The fixed body of a 79 mm joint motor (1,500 a year, dry indoors) takes 2.5 N m of torque and 10 N m of tilt. With z rearward from the output face and angles from the lead exit, it holds a wound core (bore 42, z 5 to 18.3, 3.4 mm key at 72°, wires to z 21.9), two 26 × 5 bearings from z 7 and 17, a 1.4 mm wave washer before the second, and a 74.9 mm cover, 3 mm thick, at z 28 with four M4 and four M2.5 screws on a 66 mm circle, from 45° and 31°. A board at z 26 takes M2 screws at (23, ±7.3) and 2 mm dowels at (14, ±10.2) about the 72° line, its 12 mm socket beneath; three 2.2 mm leads leave at z 24.4, under a clamp screwed at (31, ±6.3), for winding ends at radius 24.8, 197°, 257° and 317°. The leads pass a collar in the wall, with an inner flange of 8.3 × 3.8 mm, and the core's thermistor sends its 3.3 mm plug rearward at radius 27.3, 109.5°. The rotor turns in front: its 34 mm web reaches z 5.5 and its 79 mm ring z 18.8, with a running gap of 0.5 mm.

Bearing alignment decides the process: aluminium 6061 bar, turned from both ends with both seats cut in one chucking, then milled and anodised. Aluminium also leads the core's heat to the cover.

The seats are 26.02 mm for retaining compound. Between them a shoulder with a 23.8 mm bore meets the front bearing only at its outer ring, and it stops at z 15.6 to leave the washer its 1.4 mm.

The core slides on a 41.96 mm tube, with a 3.5 mm slot for its key. A groove from 29 to 39 mm across separates this tube from the bearing tube and saves about 18 g.

A 1.4 mm floor starts at z 22.1, just behind the wires, with three slots for the winding ends. Posts rise from it to the board and clamp. Lobes in the rear cavity give the M4 screws 5.9 mm of metal. A 13.5 mm notch clears the socket, and an oval hole lets the leads out.

CAD program (CadQuery, mm):

```python
"""Housing."""

import math
import cadquery as cq

MOTOR_D = 79
SOCKET_ANGLE = 72  # from the leads to the signal socket
EDGE = 0.3  # lead-in and edge break
GLUE, CLOSE_GLUE = 0.04, 0.02  # play of a bonded seat, and of one that must centre closely
FACE_CHAMFER = 0.5
BEARING_D = 26
BEARING_W = 5
FRONT_BEARING_Z, REAR_BEARING_Z = 7, 17
SHOULDER_BORE = 23.8
WAVE_HIGH = 1.4
SPACER_Z = FRONT_BEARING_Z + BEARING_W
WAVE_Z = REAR_BEARING_Z - WAVE_HIGH
TEETH = 24
STACK_Z = 5
TOOTH_W, SHEETS, SHEET_T, STATOR_BORE = 2.6, 38, 0.35, 42
COAT = 0.2  # epoxy in the slots and on both ends of the bonded stack
TOOTH_ANGLE = 360 / TEETH
STACK_L = SHEETS * SHEET_T  # gauged under pressure to +0.1 / -0.25 before bonding, by a sheet more or less
STACK_END_Z = STACK_Z + STACK_L
WIRE_D = 1
ENAMEL = 0.05
FIRST_TURN_R = 24.7
COIL_HALF = (TOOTH_W + WIRE_D) / 2 + COAT + ENAMEL
COIL_PAIRS = [(0, 1), (6, -1), (12, 1), (18, -1)]  # first tooth and its sense
PHASE_ANGLES = [SOCKET_ANGLE - TOOTH_ANGLE * teeth for teeth in (3, 7, 11)]
TAIL_L, TAIL_LEAN = 6, 25  # the end that a lead is soldered to
PROBE_R = 27.3
PROBE_ANGLE = SOCKET_ANGLE + 2.5 * TOOTH_ANGLE
SEAM_Z, REAR_Z = 19.3, 29.3
PORT_W, PORT_Z = 13.5, 28  # notch for the signal socket
PORT_R, PORT_CORNER = 30.5, 2.5
LEAD_Z = 24.4
EXIT_W, EXIT_H = 7.6, 3.2
TUBE_Z, SHOULDER_D = 6, 43.5  # stator seat
CORE_D, MOUTH_D, CORE_Z = 29, 39, STACK_END_Z  # bearing tube and the groove round it
BEARING_SEAT_D = BEARING_D + CLOSE_GLUE  # two seats in line; the shoulder between them takes the thrust
KEYWAY_W = 3.5
CAVITY_D, FLOOR_Z, FLOOR_END_Z = 75, 22.1, 23.5
MOUNT_HOLES, MOUNT_PCD, MOUNT_THREAD, MOUNT_ANGLE = 4, 66, 4, 45  # 4 x M4, for screws that go 8 to 8.5 past the cover's face
COVER_THREAD, COVER_SCREW_ANGLE = 2.5, 31
LOBE_R, LOBE_BLEND = 4, 3.5
POST_D, POST_THREAD = 5, 2
POSTS = [(23, 7.3), (23, -7.3)]  # under the board's screws, with x toward the socket
DOWELS = [(14, 10.2), (14, -10.2)]
DOWEL_D = 2
DOWEL_DEPTH = 3
FLOOR_SLOT_W, COLLAR_ARC, PROBE_HOLE_D = 3.4, 12, 5  # ways through the floor; the arc is in degrees
BOARD_Z = 26
CLAMP_R = 31
CLAMP_PITCH = 12.6
CLAMP_Z = FLOOR_END_Z + 1.8  # squeezes the silicone leads on the floor by 18%
CLAMP_PLACES = [(CLAMP_R, side * CLAMP_PITCH / 2) for side in (-1, 1)]


def polar(radius, angle):
    return cq.Vector(radius * math.cos(math.radians(angle)), radius * math.sin(math.radians(angle)), 0)


def level(z):
    return cq.Workplane("XY", origin=(0, 0, z))


def socket_side(z):
    """A level workplane with x toward the socket."""
    return level(z).transformed(rotate=(0, 0, SOCKET_ANGLE))


def section(*corners):
    """The half section of a turned piece, from (diameter, z) or (diameter, z, chamfer)."""
    points = []
    for i, (d, z, *size) in enumerate(corners):
        corner = cq.Vector(d / 2, z, 0)
        if size:
            for other in (corners[i - 1], corners[(i + 1) % len(corners)]):
                along = (cq.Vector(other[0] / 2, other[1], 0) - corner).normalized()
                points.append(corner + along * size[0])
        else:
            points.append(corner)
    return cq.Workplane("XZ").polyline(points).close()


def tail_places():
    """The knees of the winding's three ends, with x along the end."""
    radius = math.hypot(FIRST_TURN_R, COIL_HALF)
    bearing = (COIL_PAIRS[-1][0] + 1) * TOOTH_ANGLE + math.degrees(math.atan2(COIL_HALF, FIRST_TURN_R))
    return [
        cq.Location(polar(radius, bearing + angle), cq.Vector(0, 0, 1), bearing + angle + 90 + TAIL_LEAN)
        for angle in PHASE_ANGLES
    ]


def cavity_outline(z):
    """The rear cavity, with a lobe for each mounting hole and its cover screw."""
    wall_r, lobe_r = CAVITY_D / 2, MOUNT_PCD / 2
    blend_r = wall_r - LOBE_BLEND
    reach = LOBE_R + LOBE_BLEND
    # Angle from the end of a lobe to the centre of its blend into the wall
    spread = math.degrees(math.acos((lobe_r**2 + blend_r**2 - reach**2) / (2 * lobe_r * blend_r)))
    pitch = 360 / MOUNT_HOLES

    def blend_end(angle, side):
        centre = polar(lobe_r, angle)
        return centre + (polar(blend_r, angle + side * spread) - centre) * (LOBE_R / reach)

    start = polar(wall_r, MOUNT_ANGLE + spread - pitch)
    outline = level(z).moveTo(start.x, start.y)
    for i in range(MOUNT_HOLES):
        first, last = COVER_SCREW_ANGLE + i * pitch, MOUNT_ANGLE + i * pitch
        outline = (
            outline.threePointArc(polar(wall_r, (first + last - pitch) / 2), polar(wall_r, first - spread))
            .tangentArcPoint(blend_end(first, -1), relative=False)
            .tangentArcPoint(polar(lobe_r - LOBE_R, first), relative=False)
            .tangentArcPoint(polar(lobe_r - LOBE_R, last), relative=False)
            .tangentArcPoint(blend_end(last, 1), relative=False)
            .tangentArcPoint(polar(wall_r, last + spread), relative=False)
        )
    return outline.close()


def collar_slot(z):
    """Room in the floor for the collar's inner flange."""
    outer, inner, half = CAVITY_D / 2, CAVITY_D / 2 - FLOOR_SLOT_W, COLLAR_ARC / 2
    start = polar(inner, -half)
    return (
        level(z)
        .moveTo(start.x, start.y)
        .threePointArc(polar(inner, 0), polar(inner, half))
        .tangentArcPoint(polar(outer, half), relative=False)
        .threePointArc(polar(outer, 0), polar(outer, -half))
        .tangentArcPoint(start, relative=False)
        .close()
    )


seat_d = STATOR_BORE - GLUE
housing = section(
    (BEARING_SEAT_D, TUBE_Z, EDGE), (CORE_D, TUBE_Z), (CORE_D, CORE_Z), (MOUTH_D, CORE_Z), (MOUTH_D, TUBE_Z),
    (seat_d, TUBE_Z, FACE_CHAMFER), (seat_d, STACK_END_Z), (SHOULDER_D, STACK_END_Z), (SHOULDER_D, FLOOR_Z),
    (CAVITY_D, FLOOR_Z), (CAVITY_D, SEAM_Z), (MOTOR_D, SEAM_Z), (MOTOR_D, REAR_Z, EDGE), (CAVITY_D, REAR_Z, EDGE),
    (CAVITY_D, PORT_Z), (CORE_D, PORT_Z), (CORE_D, FLOOR_END_Z), (BEARING_SEAT_D, FLOOR_END_Z, EDGE),
    (BEARING_SEAT_D, WAVE_Z), (SHOULDER_BORE, WAVE_Z), (SHOULDER_BORE, SPACER_Z), (BEARING_SEAT_D, SPACER_Z),
).revolve(360, (0, 0, 0), (0, 1, 0))

# Rear cavity, with the posts for the board and the lead clamp
housing = housing.cut(cavity_outline(FLOOR_END_Z).extrude(PORT_Z - FLOOR_END_Z))
housing = housing.union(
    socket_side(FLOOR_END_Z).pushPoints(POSTS + DOWELS).circle(POST_D / 2).extrude(BOARD_Z - FLOOR_END_Z)
)
housing = housing.union(
    level(FLOOR_END_Z).pushPoints(CLAMP_PLACES).circle(POST_D / 2).extrude(CLAMP_Z - FLOOR_END_Z)
)
housing = housing.copyWorkplane(socket_side(BOARD_Z)).pushPoints(POSTS).hole(POST_THREAD)
housing = housing.copyWorkplane(level(BOARD_Z)).pushPoints(CLAMP_PLACES).hole(POST_THREAD)
housing = (
    housing.copyWorkplane(socket_side(BOARD_Z))
    .pushPoints(DOWELS)
    .cskHole(DOWEL_D, DOWEL_D + 2 * EDGE, 90, DOWEL_DEPTH + 0.5)
)

# Socket notch and the stator's keyway
notch = (
    cq.Workplane("XY")
    .box(PORT_W, PORT_W, PORT_Z, centered=(False, True, False))
    .edges("|Z")
    .fillet(PORT_CORNER)
    .translate((PORT_R, 0, 0))
    .rotate((0, 0, 0), (0, 0, 1), SOCKET_ANGLE)
)
keyway = socket_side(0).center(STATOR_BORE / 2, 0).rect(2 * KEYWAY_W, KEYWAY_W).extrude(STACK_END_Z)
housing = housing.cut(notch).cut(keyway)

# Ways for the winding's ends, the thermistor's plug and the leads
way_z = FLOOR_Z - EDGE
tail_slot = (
    level(way_z).center(TAIL_L / 2, 0).slot2D(TAIL_L + FLOOR_SLOT_W, FLOOR_SLOT_W).extrude(FLOOR_END_Z - way_z)
)
for place in tail_places():
    housing = housing.cut(cq.Workplane(obj=tail_slot.val().moved(place)))
housing = housing.cut(
    level(way_z).pushPoints([polar(PROBE_R, PROBE_ANGLE)]).circle(PROBE_HOLE_D / 2).extrude(FLOOR_END_Z - way_z)
)
housing = housing.cut(collar_slot(FLOOR_Z).extrude(FLOOR_END_Z - FLOOR_Z))
housing = housing.cut(
    cq.Workplane("YZ", origin=(CAVITY_D / 2 - 1, 0, LEAD_Z))
    .slot2D(EXIT_W, EXIT_H)
    .extrude(MOTOR_D / 2 - CAVITY_D / 2 + 1)
)

# Mounting face: 4 x M4, and the cover's screws
for thread, angle in ((MOUNT_THREAD, MOUNT_ANGLE), (COVER_THREAD, COVER_SCREW_ANGLE)):
    housing = (
        housing.copyWorkplane(level(PORT_Z)).polarArray(MOUNT_PCD / 2, angle, 360, MOUNT_HOLES).hole(thread)
    )

result = housing
```
